This body holds two pistons and the gear shaft of a pneumatic swivel head. x runs along the pistons, z up the shaft; the origin is where the shaft's axis crosses the pistons' plane.
- Pistons: 22 mm seals, 65 long, stroke 33, at y = ±19; 8 bar.
- Shaft: gear 23 across. Upper bearing 26 × 7 from z = 13.5, loaded with 800 N. Lower bearing 37 × 7 from z = −20, a 37 × 4 seal under it.
- A base sits on z = 18.5, centred by the upper bearing: M6 screws at x = ±30, dowel at x = −44.
- Covers close x = ±49, each on a 4 mm dowel at y = 1.5, z = 0 and four M4 screws: on the left at y = ±29, z = ±14.2; on the right at y = ±27.5, z = −13.7 and at y = 0, z = ±13.5. Air enters on the right at y = ±8.2, z = 13.5. It leaves on the left at y = −8.2, z = 13.5 and at y = −2, z = −7.
- A carrier turns below z = −19; its 43.5 mm hole reaches down to −24.5.
- Two sensors on the rear side, y = 33, read the rear piston's magnet: M3 screws at x = ±15.5 and ±24.5, z = −11.5.
- Drillings: ten diameters at most. 600 a year.

The bores need a hard running surface in a light body, so I mill 6061-T6 and hard anodise it, the 22 mm cylinders included. The coat takes about 0.03 mm off a bore's diameter, so the cylinders are reamed that much over, and the bearing seats, dowel holes and threads are masked. The cylinders reach y = ±30; a depth of 66 mm leaves 3 mm of wall. A height of 37 mm leaves 7.5 mm above them.

A straight airway would be 98 mm long, 20 diameters of a 5 mm drill, and would cut into the upper bearing's seat. I drill each from both ends, 49.5 mm deep and splayed outward, so that the halves meet beside the bearing with about 1 mm of wall to its seat. The rear one turns off at x = −18 through a cross drilling, a drop and a 3.2 mm outlet to the lower port.

The lower bearing and seal sit in a 42 mm boss, which clears the carrier's hole by 0.75 mm all round. A wall of 1.75 mm is left between the relief over that bearing and the cylinders.

The part in CadQuery (millimetres):

```python
"""Housing."""

import math
import cadquery as cq

PITCH = {2: 0.4, 3: 0.5, 4: 0.7, 5: 0.8, 6: 1.0}
DRILL_POINT = 118
LEAD_IN = 0.4
CHANNEL_D = 3.2  # air drillings
CORD = 1.5  # of all O-rings
SEAT_DEPTH = 1.15  # squeezes a face ring by 23%
PORT_RING_D = 3
PORT_SEAT_D = PORT_RING_D + 2 * CORD
DOWEL_D = 4
DOWEL_TIGHT = DOWEL_D - 0.02
DOWEL_SET = 5
PLUG_THREAD = {3: 4.1, 4: 5.4, 5: 6.5}
SPOT_D = 6
PLUG_NOTCH_DEPTH = 3.2  # the spot face for each M5 plug is a notch, open to the top
HOUSING_LENGTH, HOUSING_HEIGHT, HOUSING_CHAMFER = 98, 37, 3
HOUSING_DEPTH = 66
END_X, SIDE_Y, TOP_Z = HOUSING_LENGTH / 2, HOUSING_DEPTH / 2, HOUSING_HEIGHT / 2
BORE_D, BORE_Y, BORE_LEAD_IN = 22, 19, 0.5
LOWER_BEARING, UPPER_BEARING = (25, 37, 7), (17, 26, 7)  # bore, outside, width
SHAFT_SEAL = (30, 37, 4)  # under the lower bearing
SEAT_GRIP = 0.01  # a light press round both bearings
LOWER_SEAT_D, UPPER_SEAT_D = LOWER_BEARING[1] - SEAT_GRIP, UPPER_BEARING[1] - SEAT_GRIP
LOWER_SEAT_DEPTH, UPPER_SEAT_DEPTH = SHAFT_SEAL[2] + LOWER_BEARING[2], 5  # the upper bearing stands proud and centres the base
BOSS_D, BOSS_Z = 42, -24
RELIEF_D, RELIEF_DEPTH = 33, 0.5  # clears the lower bearing's inner ring
GEAR_ROOM_D = 23.8
CHANNEL_Z, CROSS_X = 14, -18
AIRWAY_D, AIRWAY_DEPTH = 5, 49.5  # each long airway is two drillings, one from each end, that meet beside the upper bearing
AIRWAY_MOUTH, AIRWAY_KNEE = (8.2, 13.5), (16.8, 14.6)  # y and z
AIRWAY_SEAT_D = AIRWAY_D + 2 * CORD
LOWER_PORT = (-2, -7)
BASE_SCREWS = [(-30, 0), (30, 0)]
BASE_DOWEL = (-44, 0)
COVER_DOWEL = (1.5, 0)  # off centre, so that no cover fits upside down
TIMING_MARK, TIMING_MARK_D, TIMING_MARK_DEPTH = (26, 0), 2, 0.4  # the flange's dowel hole points at it as the pinion goes in
BASE_THREAD, COVER_THREAD, SWITCH_THREAD = 15, 9, 6.5
SWITCH_X = 20  # beyond the end places of the rear piston's magnet, so that each sensor can be set to answer in the last millimetre
SWITCH_SCREW_X, SWITCH_SCREW_Z = 4.5, -11.5
SWITCH_SCREWS = [(side * SWITCH_X + hand * SWITCH_SCREW_X, SWITCH_SCREW_Z) for side in (-1, 1) for hand in (-1, 1)]
LEFT_SCREWS = [(y * 29, z * 14.2) for y in (-1, 1) for z in (-1, 1)]
RIGHT_SCREWS = [(-27.5, -13.7), (27.5, -13.7), (0, -13.5), (0, 13.5)]


def cut_at(body, normal, points, *tools):
    """Cut the tools into body at points in a face that looks along normal."""
    for p in points:
        place = cq.Location(cq.Plane(origin=p, normal=normal))
        for tool in tools:
            body = body.cut(cq.Workplane(obj=tool.val().moved(place)))
    return body


def point_length(d):
    return d / 2 / math.tan(math.radians(DRILL_POINT / 2))


def core(d):
    """Tap drill of a coarse thread."""
    return round(d - PITCH[d], 2)


def turned(*profile):
    """A round tool about Z, from its radii and heights."""
    return cq.Workplane("XZ").polyline(profile).close().revolve(360, (0, 0), (0, 1))


def sink(d, depth):
    """A flat-bottomed round recess."""
    return cq.Workplane("XY").circle(d / 2).extrude(-depth)


def drill(d, depth):
    """A blind hole with the drill's point; depth is that of its full diameter."""
    return turned((0, 0), (d / 2, 0), (d / 2, -depth), (0, -depth - point_length(d)))


def tap(d, thread, depth=None):
    """A tapped blind hole, drilled two pitches deeper unless it goes on as an airway."""
    return drill(core(d), depth or thread + 2 * PITCH[d]).union(sink(d, thread))


def lead_in(d, width=LEAD_IN, length=None):
    length = length or width
    return turned((0, 0), (d / 2 + width, 0), (d / 2, -length), (0, -length))


def dowel_hole(d, depth):
    """Reamed to depth, drilled 0.6 deeper."""
    return drill(DOWEL_D - 0.2, depth + 0.6).union(sink(d, depth)).union(lead_in(d))


def bar_outline():
    """Section of housing and covers, as y and z."""
    half = [(SIDE_Y - HOUSING_CHAMFER, -TOP_Z), (SIDE_Y, HOUSING_CHAMFER - TOP_Z), (SIDE_Y, TOP_Z - HOUSING_CHAMFER), (SIDE_Y - HOUSING_CHAMFER, TOP_Z)]
    return half + [(-y, z) for y, z in reversed(half)]


def airway(end, side):
    """Mouth of one drilling of a long airway, in the floor of its ring's seat, and the way that leads out of it."""
    mouth = cq.Vector(end * (END_X - SEAT_DEPTH), side * AIRWAY_MOUTH[0], AIRWAY_MOUTH[1])
    return mouth, (mouth - cq.Vector(0, side * AIRWAY_KNEE[0], AIRWAY_KNEE[1])).normalized()


AIRWAY_PORTS = [(side * AIRWAY_MOUTH[0], AIRWAY_MOUTH[1]) for side in (-1, 1)]
BORE_LEAD_LENGTH = BORE_LEAD_IN / math.tan(math.radians(30))
CROSS_Y = SIDE_Y - PLUG_NOTCH_DEPTH
CROSS_DEPTHS = {-1: CROSS_Y - AIRWAY_KNEE[0] + 2, 1: CROSS_Y - LOWER_PORT[0]}  # the housing's front and rear cross drillings
DROP_DEPTH, OUTLET_DEPTH = TOP_Z - LOWER_PORT[1] + 2, END_X + CROSS_X - 0.5

housing = cq.Workplane("YZ").polyline(bar_outline()).close().extrude(END_X, both=True)
housing = housing.union(cq.Workplane("XY", origin=(0, 0, BOSS_Z)).circle(BOSS_D / 2).extrude(-BOSS_Z))

# cylinders
housing = cut_at(housing, (1, 0, 0), [(END_X, -BORE_Y, 0), (END_X, BORE_Y, 0)], sink(BORE_D, HOUSING_LENGTH))
for end in (-1, 1):
    housing = cut_at(
        housing, (end, 0, 0), [(end * END_X, -BORE_Y, 0), (end * END_X, BORE_Y, 0)],
        lead_in(BORE_D, BORE_LEAD_IN, BORE_LEAD_LENGTH),
    )

# seats of the bearings and the shaft seal, and the pinion's room
housing = cut_at(
    housing, (0, 0, -1), [(0, 0, BOSS_Z)],
    sink(LOWER_SEAT_D, LOWER_SEAT_DEPTH),
    lead_in(LOWER_SEAT_D),
    sink(RELIEF_D, LOWER_SEAT_DEPTH + RELIEF_DEPTH),
    sink(GEAR_ROOM_D, TOP_Z - BOSS_Z),
)
housing = cut_at(housing, (0, 0, 1), [(0, 0, TOP_Z)], sink(UPPER_SEAT_D, UPPER_SEAT_DEPTH), lead_in(UPPER_SEAT_D))
housing = cut_at(housing, (0, 0, -1), [(*TIMING_MARK, -TOP_Z)], drill(TIMING_MARK_D, TIMING_MARK_DEPTH))

# two long airways from end to end
for end in (-1, 1):
    housing = cut_at(housing, (end, 0, 0), [(end * END_X, *p) for p in AIRWAY_PORTS], sink(AIRWAY_SEAT_D, SEAT_DEPTH))
    for side in (-1, 1):
        mouth, out = airway(end, side)
        housing = cut_at(housing, out, [mouth + out], drill(AIRWAY_D, AIRWAY_DEPTH + 1))

# the front cross drilling is a plugged gauge port; the rear one leads its airway to a drop and on to the lower port
for side, depth in CROSS_DEPTHS.items():
    notch = (
        cq.Workplane("XZ", origin=(CROSS_X, side * CROSS_Y, TOP_Z))
        .slot2D(2 * (TOP_Z - CHANNEL_Z) + SPOT_D, SPOT_D, 90)
        .extrude(-side * PLUG_NOTCH_DEPTH)
    )
    housing = housing.cut(notch)
    housing = cut_at(housing, (0, side, 0), [(CROSS_X, side * CROSS_Y, CHANNEL_Z)], tap(5, PLUG_THREAD[5], depth))
housing = cut_at(
    housing, (0, 0, 1), [(CROSS_X, LOWER_PORT[0], TOP_Z)],
    drill(CHANNEL_D, DROP_DEPTH),
    sink(PORT_SEAT_D, SEAT_DEPTH),
)
housing = cut_at(housing, (-1, 0, 0), [(-END_X, *LOWER_PORT)], drill(CHANNEL_D, OUTLET_DEPTH))

# fixings of base, covers and switches
housing = cut_at(housing, (0, 0, 1), [(*p, TOP_Z) for p in BASE_SCREWS], tap(6, BASE_THREAD))
housing = cut_at(housing, (0, 0, 1), [(*BASE_DOWEL, TOP_Z)], dowel_hole(DOWEL_TIGHT, DOWEL_SET))
for end, screws in ((-1, LEFT_SCREWS), (1, RIGHT_SCREWS)):
    housing = cut_at(housing, (end, 0, 0), [(end * END_X, *p) for p in screws], tap(4, COVER_THREAD))
    housing = cut_at(housing, (end, 0, 0), [(end * END_X, *COVER_DOWEL)], dowel_hole(DOWEL_TIGHT, DOWEL_SET))
housing = cut_at(housing, (0, 1, 0), [(x, SIDE_Y, z) for x, z in SWITCH_SCREWS], tap(3, SWITCH_THREAD))

result = housing
```
